A triangular steel instrument panel has an open left side, through which a technician reaches the wiring. This part closes it.

Positions run down the sloping side from the corner where the panel's top and left outer faces meet; depths run back from the front face.

- Lies against the inside of the panel's left flange, which is 1.5 mm thick and reaches 30 mm back. The flange's bend ends 3 mm back.
- The flange has two 3.6 mm holes for M3 screws, at 48 and 245 mm, 20 mm back. The screws go in from outside.
- The top wall's underside crosses at 3.3 mm and the end wall at 294.7 mm.
- Closes the side to a depth of 118 mm.
- Stands a 10 N push inward at its rear edge.
- Comes off with a screwdriver alone; no loose nuts.
- Dry laboratory, painted surroundings. 200 a year.

The opening is flat, so the cover is a flat laser-cut sheet with no folds: 289.4 x 114.25 mm in 1.5 mm DC01 steel. Its ends stop at 4.6 and 294 mm, just short of the top wall and the end wall. Its front edge starts 3.75 mm back, clear of the flange's bend.

M3 screws come from outside and nobody can hold a nut behind them. A thread cut in 1.5 mm of sheet would have only three turns. Two 4.2 mm holes therefore take clinch nuts.

The rear edge is 98 mm behind the screws, while the front edge bears on the flange 16 mm ahead of them. A 10 N push becomes 10 x 98 / 16 = about 60 N on the flange, and the two screws share about 70 N, which is little for M3. The corners are rounded to 1 mm for the hands that lift it out.

CAD program (OpenSCAD, mm):

```openscad
// Side cover.

$fn = 96;

SHEET = 1.5;
DEPTH = 118;
COVER_ALONG = [4.6, 294];
COVER_SCREWS = [48, 245];
COVER_SCREW_Z = -20;
CLINCH_HOLE = 4.2;
CORNER_R = 1;

module holes(d, places) {
    for (place = places)
        translate(place)
            circle(d = d);
}

module cover() {
    linear_extrude(height = SHEET)
        difference() {
            offset(r = CORNER_R)
                offset(delta = -CORNER_R)
                    translate([COVER_ALONG[0], -DEPTH])
                        square([COVER_ALONG[1] - COVER_ALONG[0], DEPTH - 2.5 * SHEET]);
            holes(CLINCH_HOLE, [for (along = COVER_SCREWS) [along, COVER_SCREW_Z]]);
        }
}

cover();
```
